Design the rail that ties the two front posts together under the top of a chest, above the upper drawer. From the centre line, neck face and floor: the posts' inner faces are at x = ±444 and reach back to y = 66. The top board rests at z = 760 and is held by 4 x 45 screws at x = ±110 and ±330 on y = 42, which should bite about 20 mm into it. The drawer front below ends at z = 732 and needs 3 mm above it to swell.

The drawer's lock sends up a bolt 20 x 5 mm, centred at x = 0, y = 28. It rises to z = 740. The rail carries half of a 50 kg load on the top, about 250 N spread along it. Its front edge shows and is painted; keep it slightly behind the posts. 300 a year.

Between the drawer's gap and the top board there are 25 mm, and the rail uses them all. It is pine, 888 mm long and 75 mm deep, sawn from planed stock. On its own it would see only about 4 MPa under 250 N, but would sag about 2.5 mm, so it is also glued to the top board, which stiffens it. Its front edge is 3 mm behind the posts' face, which turns a possible mismatch into a shadow line.

Each end has two 8 mm dowel holes, 21 mm deep, at y = 13 and y = 56. Two dowels stop the rail from turning.

The screws for the top go in from below through countersunk holes, and 25 mm of rail leaves them 20 mm for the board. The bolt's slot is 30 x 7 mm and 8 deep. It gives the bolt 5 mm of play at each end, 1 mm front and back, and 3 mm above.

The part in OpenSCAD (millimetres):

```openscad
// Front top rail. A long rail, dowelled between two posts.

$fn = 96;
eps = 0.01;

CASE_TOP = 760;
FRONT_POST_BACK = 66;
INNER = 444;  // half the width between the posts
DOWEL_D = 8;
DOWEL_EDGE = 10;
DOWEL_HOLE = 21;
RAIL_GROOVE = 12;  // how far the rail reaches behind the posts; it has no groove itself
LARGE = [4, 45];  // countersunk wood screws
SCREW_PLAY = 0.4;
FRONT_BACK = 24;  // flat back of the drawer fronts
TOP_RAIL_T = 25;
RAIL_Z = CASE_TOP - TOP_RAIL_T;
RAIL_EDGE = 3;
FRAME_FRONT = FRONT_POST_BACK + RAIL_GROOVE;  // inner edge of the rail
TOP_SCREW_X = [-330, -110, 110, 330];
TOP_SCREW_Y = 42;
LOCK_Y = FRONT_BACK;
LOCK_PLAY = 0.1;
PLATE_T = 1.5;
BOLT_T = 5;
BOLT_Y = PLATE_T + LOCK_PLAY + BOLT_T / 2;
BOLT_SLOT_L = 30;
BOLT_SLOT_W = 7;
BOLT_SLOT_DEPTH = 8;

// Middles of the two dowels at the right-hand end, as [y, z]
dowel_places = [
    for (y = [RAIL_EDGE + DOWEL_EDGE, FRONT_POST_BACK - DOWEL_EDGE])
        [y, RAIL_Z + TOP_RAIL_T / 2]
];

module dowel_holes() {
    for (p = dowel_places)
        translate([INNER + eps, p[0], p[1]])
            rotate([0, -90, 0])
                cylinder(h = DOWEL_HOLE + eps, d = DOWEL_D);
}

// The slot that the lock of the drawer under this rail shoots into
module bolt_slot() {
    translate([0, LOCK_Y + BOLT_Y, RAIL_Z - eps])
        linear_extrude(BOLT_SLOT_DEPTH + eps)
            hull()
                for (side = [-1, 1])
                    translate([side * (BOLT_SLOT_L - BOLT_SLOT_W) / 2, 0])
                        circle(d = BOLT_SLOT_W);
}

// Screw hole with a 90 degree countersink at the bottom
module screw_hole() {
    translate([0, 0, -eps]) {
        cylinder(h = TOP_RAIL_T + 2 * eps, d = LARGE[0] + SCREW_PLAY);
        cylinder(h = LARGE[0] + eps, r1 = LARGE[0] + eps, r2 = 0);
    }
}

difference() {
    translate([-INNER, RAIL_EDGE, RAIL_Z])
        cube([2 * INNER, FRAME_FRONT - RAIL_EDGE, TOP_RAIL_T]);

    dowel_holes();
    mirror([1, 0, 0]) dowel_holes();

    // Screws of the top, countersunk from below
    for (x = TOP_SCREW_X)
        translate([x, TOP_SCREW_Y, RAIL_Z])
            screw_hole();

    bolt_slot();
}
```
